We need the centre gear of a child's times-table spinner, 20,000 a year. Datum: its axis, with the back face at z = 0.

Ten planet gears roll round it, centred 20 mm from the axis and reaching from z = 0 to 10. Each has 8 teeth, module 1.333 mm, 45° pressure angle, 11.3 mm over tips, 8.3 mm over roots, and teeth 1.13 mm thick at the pitch circle. Their 45° helix is right-hand up to z = 5 and left-hand above. Leave 0.2 mm at each flank and 0.15 mm at tips and roots. A planet on +x turns a tooth space towards this gear at both faces.

The planets sit in an outer ring; pushed fully outwards, they leave a 29 mm circle. The child pinches this gear and must see on its front which planet lies on +x. It takes 50 N along the axis. A 5 mm key to ISO 2936 must turn it. The shop prints filament: 0.4 mm nozzle, 0.15 mm layers. Use is indoors.

A 20 mm centre distance less the planet's 5.33 mm pitch radius leaves 14.67 mm, which is 22 teeth. The clearances set 31.4 mm over the tips and 28.4 mm over the roots. The helix is left-hand up to z = 5 and right-hand above, opposite to the planets, and this herringbone locks the gear along its axis.

A 31.4 mm gear cannot enter a 29 mm circle, so it is printed in PLA among the planets, flat on its back. The flanks lean 35° and need no supports.

The through hole is a hexagon 5.3 mm across flats, giving the key 0.3 mm for printing error. An arrow on the front points along +x. It is 9 mm long and ends on a tooth, 0.2 mm short of the tip, so it reaches as near to the planet as it can. It is cut 0.3 mm deep, two whole layers, with a 45° bevel that makes its edge visible in one colour.

CAD program (CadQuery, mm):

```python
"""Sun. A one-piece herringbone wheel with the key hole and the engraved index arrow, which points along +x."""

from math import acos, atan2, cos, degrees, pi, radians, sin, tan
import cadquery as cq

THICKNESS = 10
HALF = THICKNESS / 2
LAYER = 0.15  # of the print: a leaning flank steps by half its running play from one layer to the next
SUN_TEETH = 22
PLANET_TEETH = 8
ORBIT_R = 20
MODULE = 2 * ORBIT_R / (SUN_TEETH + PLANET_TEETH)
PRESSURE_ANGLE = 45
HELIX_ANGLE = 45  # at the pitch circle; the helix reverses at half the thickness
TIP_GAP = 0.15  # the tips bear on the roots like rollers, and keep the ring centred and the planets upright
PLANET_TIP_D = 11.3
SUN_TIP_D = 31.4
SHIFT = 0.15  # profile shift in modules, from the planets' teeth to those of sun and ring
SUN_ROOT_R = ORBIT_R - PLANET_TIP_D / 2 - TIP_GAP
HEX_AF = 5.3  # takes a 5 mm hexagon key, ISO 2936, which frees the gears after printing
ARROW_TAIL_R = 6.5
ARROW_NECK_R = 12.2
ARROW_TIP_R = 15.5  # the head fills its tooth, out to the bead that runs round it
ARROW_SHAFT_W = 1.7
ARROW_HEAD_W = 4.6
ARROW_DEPTH = 2 * LAYER
ARROW_BEVEL = 45  # its edge catches the light from every side


def polar(radius, angle):
    return radius * cos(radians(angle)), radius * sin(radians(angle))


def involute(angle):
    return tan(angle) - angle


def gear_outline(teeth, inner_r, outer_r, shift, gap):
    """Involute teeth between two radii, the first on +x, with gap taken off each flank."""
    pitch = 360 / teeth
    pressure = radians(PRESSURE_ANGLE)
    base_r = MODULE * teeth / 2 * cos(pressure)
    stock = shift * MODULE * sin(pressure) - gap
    radii = [inner_r + (outer_r - inner_r) * i / 4 for i in range(5)]

    def half_width(r):
        return degrees(pi / 2 / teeth + stock / base_r + involute(pressure) - involute(acos(base_r / r)))

    outline = cq.Workplane("XY").moveTo(*polar(inner_r, -half_width(inner_r)))
    for middle in (i * pitch for i in range(teeth)):
        rise = [polar(r, middle - half_width(r)) for r in radii]
        fall = [polar(r, middle + half_width(r)) for r in reversed(radii)]
        outline = (
            outline.spline(rise[1:], includeCurrent=True)
            .threePointArc(polar(outer_r, middle), fall[0])
            .spline(fall[1:], includeCurrent=True)
            .threePointArc(
                polar(inner_r, middle + pitch / 2),
                polar(inner_r, middle + pitch - half_width(inner_r)),
            )
        )
    return outline.close()


def helical_gear(teeth, inner_r, outer_r, shift, hand, gap=0):
    """The back half of a herringbone, rising from z = 0; hand is 1 for a right helix and -1 for a left."""
    outline = gear_outline(teeth, inner_r, outer_r, shift, gap)
    twist = degrees(HALF * tan(radians(HELIX_ANGLE)) / (MODULE * teeth / 2))
    return outline.twistExtrude(HALF, hand * twist)


def arrow_outline(inset):
    """Corners of the index arrow, with every side moved inwards by inset."""
    slope = atan2(ARROW_HEAD_W / 2, ARROW_TIP_R - ARROW_NECK_R)
    tail = ARROW_TAIL_R + inset
    neck = ARROW_NECK_R + inset
    tip = ARROW_TIP_R - inset / sin(slope)
    shaft = ARROW_SHAFT_W / 2 - inset
    head = (tip - neck) * tan(slope)
    return [(tail, -shaft), (neck, -shaft), (neck, -head), (tip, 0), (neck, head), (neck, shaft), (tail, shaft)]


key_hole = cq.Workplane("XY").polygon(6, HEX_AF / cos(pi / 6)).extrude(THICKNESS)

arrow = (
    cq.Workplane("XY", origin=(0, 0, THICKNESS))
    .polyline(arrow_outline(0))
    .close()
    .workplane(offset=-ARROW_DEPTH)
    .polyline(arrow_outline(ARROW_DEPTH * tan(radians(ARROW_BEVEL))))
    .close()
    .loft(ruled=True)
)

sun = (
    helical_gear(SUN_TEETH, SUN_ROOT_R, SUN_TIP_D / 2, SHIFT, hand=-1)
    .mirror("XY", (0, 0, HALF), union=True)
    .cut(key_hole)
    .cut(arrow)
)

result = sun
```
